The pump motor of a pool robot hangs under the roof of a dry plastic box, with its shaft pointing up into the water. One part must hold the shaft's seals and carry off the motor's heat.

Heights count from the motor's face.

- Motor: 58 mm across, 18 mm spigot 3 mm high, 8 mm shaft, two M4 threads 44 mm apart. It loses 22 W.
- Roof: from 0 to 3.5 mm, with a 34.25 mm hole. A 2 mm O-ring lies in its top, in a groove 51.6 to 57 mm across and 1.5 mm deep.
- Two lip seals, 8 x 22 x 7 mm, sit one above the other.
- M4 x 16 screws with 8.6 mm sealing washers, 1 mm thick, clamp everything to the motor.
- An impeller turns from 22 mm upward.
- Pool water, chlorinated or salted, at 0.5 bar.
- One per robot, 100,000 a year.

Heat must cross the roof while water may not, so the part is metal and goes through the hole. Brass conducts well and turns cleanly; nickel plating protects it from the pool. It is hot-stamped close to shape with 1 mm of stock, then turned from both sides and drilled.

A 34 mm foot, as high as the roof is thick, rests on the motor's face. Through its ring of 650 mm², 22 W drops only about 1 K. Above it a flange 60 mm across and 4 mm thick covers the O-ring's groove and gives the heat to the water.

A 28 mm boss leaves 3 mm of wall round the 22 mm seal seat and room for the washers. The seat runs from 3.5 to 17.5 mm, exactly two seals, with a lead-in above. The boss ends at 18.5 mm, 3.5 mm under the impeller. An 18.1 mm bore below centres it on the motor.

CAD program (build123d, mm):

```python
"""Seal housing. z = 0 lies on the pump motor's face, on heat paste: the foot leads the motor's heat through the roof to the flange, which lies in the stream."""

from build123d import *

SIDES = (1, -1)
BOX_WALL = 3.5
SEAL_D, SEAL_W, SEALS, SPIGOT_D = 22, 7, 2, 18  # DIN 3760 lip seals, two in a row on the shaft, and the motor's centring spigot
HOUSING_D = 60
HOUSING_T = 4
HOUSING_FOOT = 34
HOUSING_BOSS = 28
PUMP_HOLES = 44


def lathe(corners):
    """The solid of revolution of an outline in r, z."""
    return Solid.revolve(Face(Wire.make_polygon([(r, 0, z) for r, z in corners])), 360, Axis.Z)


PUMP_HOLE_PLACES = [(0, s * PUMP_HOLES / 2) for s in SIDES]
SEAL_FLOOR = 3.5  # over a motor's face
SEAL_TOP = SEAL_FLOOR + SEALS * SEAL_W


def seal_bore(mouth):
    """From the motor's face outward: its spigot's hole, the seals' seat and a lead-in."""
    return [(0, -2), (SPIGOT_D / 2 + 0.05, -2), (SPIGOT_D / 2 + 0.05, SEAL_FLOOR), (SEAL_D / 2, SEAL_FLOOR), (SEAL_D / 2, SEAL_TOP), (SEAL_D / 2 + 0.4, mouth), (0, mouth)]


foot, rim, boss, flange, top = HOUSING_FOOT / 2, HOUSING_D / 2, HOUSING_BOSS / 2, BOX_WALL + HOUSING_T, SEAL_TOP + 1
with BuildPart() as housing:
    with BuildSketch(Plane.XZ):
        Polygon((0, 0), (foot - 0.5, 0), (foot, 0.5), (foot, BOX_WALL), (rim - 0.3, BOX_WALL), (rim, BOX_WALL + 0.3), (rim, flange), (boss, flange), (boss, top - 0.5), (boss - 0.5, top), (0, top), align=None)
    revolve(axis=Axis.Z)
    add(lathe(seal_bore(top)), mode=Mode.SUBTRACT)
    with Locations(PUMP_HOLE_PLACES):
        Hole(2.15)

result = housing.part
```
